- One of two lengthwise members in the middle of a low parts cart. It has no wheel under it and hangs between the cart's front and rear cross members.
- The cross members' axes are 1,500 mm apart.
- Clamp joints for 28 mm pipe hold both ends. Each joint's socket starts 28 mm from the cross member's axis and ends at 62 mm.
- Racks are clamped to it anywhere along its length with the same kind of joint.
- Worst load: 135 kg (1,325 N) spread along this one member.
- Dry shop, 0 to 40 °C; it gets knocked and scraped.
- 120 a year.

The joints settle the outside at 28 mm and the length at 1,500 - 2 x 28 = 1,444 mm. What is left to choose is the wall and the steel.

Taken as freely supported at the cross members, the load bends the pipe with 1,325 x 1.5/8 = 248 N m. A 1 mm wall has a section modulus of 553 mm³ and would see 449 MPa, too much even for S355. With 2 mm it has 992 mm³ and sees 250 MPa. That is still over the yield of S235, so the pipe is S355, with a margin of 1.4.

It sags about 20 mm under that load, which I accept on a cart.

The pipe is only sawn to length and coated. It has no holes, so racks can be clamped anywhere and the section stays whole at mid-span.

The part in OpenSCAD (millimetres):

```openscad
// Middle pipe.

$fn = 96;

PIPE_D = 28;
MIDDLE_WALL = 2;  // of the two pipes that have no castor under them
CART_FRONT = 880;
CART_BACK = 2380;
PIPE_GAP = 28;
LONG_L = CART_BACK - CART_FRONT - 2 * PIPE_GAP;
bore = PIPE_D - 2 * MIDDLE_WALL;
eps = 0.01;

difference() {
    cylinder(d = PIPE_D, h = LONG_L);
    translate([0, 0, -eps])
        cylinder(d = bore, h = LONG_L + 2 * eps);
}
```
